- Keeps wash water out of a drone's electronics bay, both round the edge of its hatch and round the battery plug that passes through it.
- All sizes are from the hatch's centre. The hatch is a flat sheet, 160 x 148 mm with 40 mm corner radii, and has a 37 x 18 mm hole in the middle.
- It covers an opening of 140 x 128 mm with 30 mm corner radii.
- Eight spacers, 5 mm across, stand at (±75, ±27) and (±30, ±69). They fix the gap between hatch and plate at 2 mm.
- The plug measures 34 x 15 mm, with its long side along x. The two corners at its +x end are bevelled by 5 mm at 45°, to key it. It is pushed in and pulled out several times a day.
- Wet, with pesticide and dust; 500 wanted each year.

Two leaks need stopping, at the rim and at the plug. One piece of closed-cell foam does both, cut on a steel-rule die. It covers the whole hatch, so the lip round the plug can't wander from its place.

The foam is 3 mm thick. In the 2 mm gap the rim is squeezed by a third, and the spacers stop anyone from crushing it further.

The opening for the plug is 32 x 13 mm, so the foam stands 1 mm over the plug's four main sides and closes on them. A plain rectangle would miss the two bevelled corners, and leave a triangular hole with 3 mm legs at each, straight into the bay. So the two corners at the opening's +x end are bevelled by 4.5 mm at 45°, which brings the foam 1 mm over the plug's bevels too. The hatch then seals only one way round, so a tab marks its +x end: it is 10 mm wide and stands 4 mm out from the middle of that edge, past the hatch, where it can be seen and felt. It goes to the bevelled end of the plug's socket.

The eight holes are 5 mm, to fit round the spacers. That leaves 2.5 mm of squeezed foam between each hole and the service opening. This is the narrowest part of the seal and the first place to look for a leak.

The part in build123d (millimetres):

```python
"""Hatch seal. Covers the whole hatch: it seals the rim, and round the battery plug."""

import math
from build123d import *

HATCH_WINDOW = (140, 128, 30)
HATCH_LAP = 10
HATCH_SCREWS = [(sx * x, sy * y) for x, y in ((75, 27), (30, 69)) for sx in (1, -1) for sy in (1, -1)]
HATCH_SPACER_D = 5  # stops each screw where the seal is squeezed enough
GASKET_T = 3  # closed-cell foam, for every flat seal; all foam is drawn unsqueezed
MAIN = (34, 15, 18, 30)  # QS8, with 8 mm bullets; its moulding is a plain keyed block


def cutter(hole):
    """The room of one hole, with its point, thread and countersink."""
    r, depth = hole.get("ream", hole["d"]) / 2, hole["depth"]
    mouth = [(r, -1)]
    if "tap" in hole:
        mouth = [(hole["tap"] / 2, -1), (hole["tap"] / 2, hole["tap_depth"]), (r, hole["tap_depth"])]
    if "countersink" in hole:
        mouth = [(hole["countersink"] / 2 + 1, -1), (r, hole["countersink"] / 2 - r)]
    return Plane(hole["at"], z_dir=hole["along"]) * turned([(0, -1), *mouth, (r, depth), (0, depth + r / math.tan(math.radians(59)))])


def drill(holes):
    """Cuts the holes into the part in hand."""
    if holes:
        add([cutter(hole) for hole in holes], mode=Mode.SUBTRACT)


def turned(points, axis=Axis.Z):
    """A body of revolution through (radius, station) points, about Z or X."""
    with BuildPart() as body:
        with BuildSketch(Plane.XZ):
            Polygon(*(points if axis == Axis.Z else [(s, r) for r, s in points]), align=None)
        revolve(axis=axis)
    return body.part


def plate_of(outline, thickness, holes=()):
    with BuildPart() as plate:
        extrude(outline, amount=thickness)
        drill(holes)
    return plate.part


HATCH = (HATCH_WINDOW[0] + 2 * HATCH_LAP, HATCH_WINDOW[1] + 2 * HATCH_LAP, HATCH_WINDOW[2] + HATCH_LAP)
PLUG_LIP = 1  # the foam stands this much over the plug
OPENING_BEVEL = 4.5  # at the +x end, where the plug is keyed; keeps the lip over the plug's 5 mm bevels
END_TAB = (10, 4)  # marks the +x end, as the hatch seals only one way round: width, how far it stands out

with BuildSketch() as opening:
    Rectangle(MAIN[0] - 2 * PLUG_LIP, MAIN[1] - 2 * PLUG_LIP)
    chamfer(opening.vertices().group_by(Axis.X)[-1], OPENING_BEVEL)

with BuildSketch() as outline:
    RectangleRounded(*HATCH)
    with Locations((HATCH[0] / 2, 0)):
        Rectangle(2 * END_TAB[1], END_TAB[0])
    add(opening.sketch, mode=Mode.SUBTRACT)
    with Locations(*HATCH_SCREWS):
        Circle(HATCH_SPACER_D / 2, mode=Mode.SUBTRACT)

result = plate_of(outline.sketch, GASKET_T)
```
